- Two of these hang a fixed axle under a model cart; 120 a year.
- Datum: axle centre line.
- Axle: 8 mm steel bar, glued in after it has been slid through.
- Floor: underside 28 above the datum, 4 thick. It has countersunk holes for 2 × 16 wood screws at 10 ahead and 10 behind, 4.5 from the frame bar's face.
- Frame bar: a flat inner face from 17 to 28 above the datum, against which the bracket is glued.
- The axle has a 2 mm cross hole 4.5 from that face, tilted 20° from vertical. A spring pin 2 × 18 goes through it in one of the two brackets, to hold the axle sideways. Both brackets should be the same piece.
- Loads: 8 N down from the box, and 20 N along the axle when a wheel is pulled. That pull acts at the tyre, so it also adds 20 N up or down at each bracket.
- Table: 66.5 below the datum.

Solid wood would have short grain somewhere round the axle hole, so this is plywood, 9 mm thick. That puts the axle's cross hole and the screws in the middle of the thickness.

The outline is a round lobe of 11 mm radius, which leaves 6.9 mm round the 8.15 bore. Its flanks spread at 17° to 40 mm at the floor, for the two screws and about 360 mm² of glue, ample for 28 N. The bore is 0.15 over the axle, so that the bar slides through and thin glue can wick in. Bore and outline are routed in one set-up.

A jig then guides the 1.4 mm screw pilots, 12.5 deep, and the 2 mm pin hole. That hole starts at the lobe's rim and goes 18.5 deep, so the pin passes right through the axle and ends in wood on both sides. Every bracket gets it, so either can be the one that locates the axle.

CAD program (OpenSCAD, mm):

```openscad
// Axle bracket.

$fn = 96;

deck_z = 28;  // underside of the floor, above the axle's centre line
floor_thick = 4;
bracket_thick = 9;
bracket_r = 11;
bracket_spread = 17;
bracket_hole = 8.15;
// ISO 8752 spring pin, in a drilled hole of its nominal size
linch_d = 2;
linch_length = 18;
linch_angle = 20;
screw_length = 16;
screw_x = 10;
screw_pilot = 1.4;
hole_spare = 0.5;  // beyond the ends of the screws and the spring pin
pilot_depth = screw_length - floor_thick + hole_spare;
arc_steps = 48;
eps = 0.01;

// either bracket can take the pin that locates the axle
module bracket_pin() {
    rotate([0, linch_angle, 0])
        translate([0, 0, -bracket_r])
            children();
}

// A blind hole along -z, ending in the drill's point.
module drilled(d, depth) {
    rotate_extrude()
        polygon([[0, eps], [0, -depth - 0.3 * d], [d / 2, -depth], [d / 2, eps]]);
}

// A round lobe about the axle, with flanks that spread up to the floor.
module bracket_outline() {
    tangent_x = bracket_r * cos(bracket_spread);
    tangent_y = -bracket_r * sin(bracket_spread);
    top = tangent_x + (deck_z - tangent_y) * tan(bracket_spread);
    polygon([
        [-top, deck_z],
        [top, deck_z],
        for (i = [0 : arc_steps])
            let (a = -bracket_spread - i * (180 - 2 * bracket_spread) / arc_steps)
                bracket_r * [cos(a), sin(a)]
    ]);
}

difference() {
    rotate([90, 0, 0])
        linear_extrude(height = bracket_thick, center = true)
            difference() {
                bracket_outline();
                circle(d = bracket_hole);
            }

    for (x = [-screw_x, screw_x])
        translate([x, 0, deck_z])
            drilled(screw_pilot, pilot_depth);

    bracket_pin()
        rotate([180, 0, 0])
            drilled(linch_d, linch_length + hole_spare);
}
```
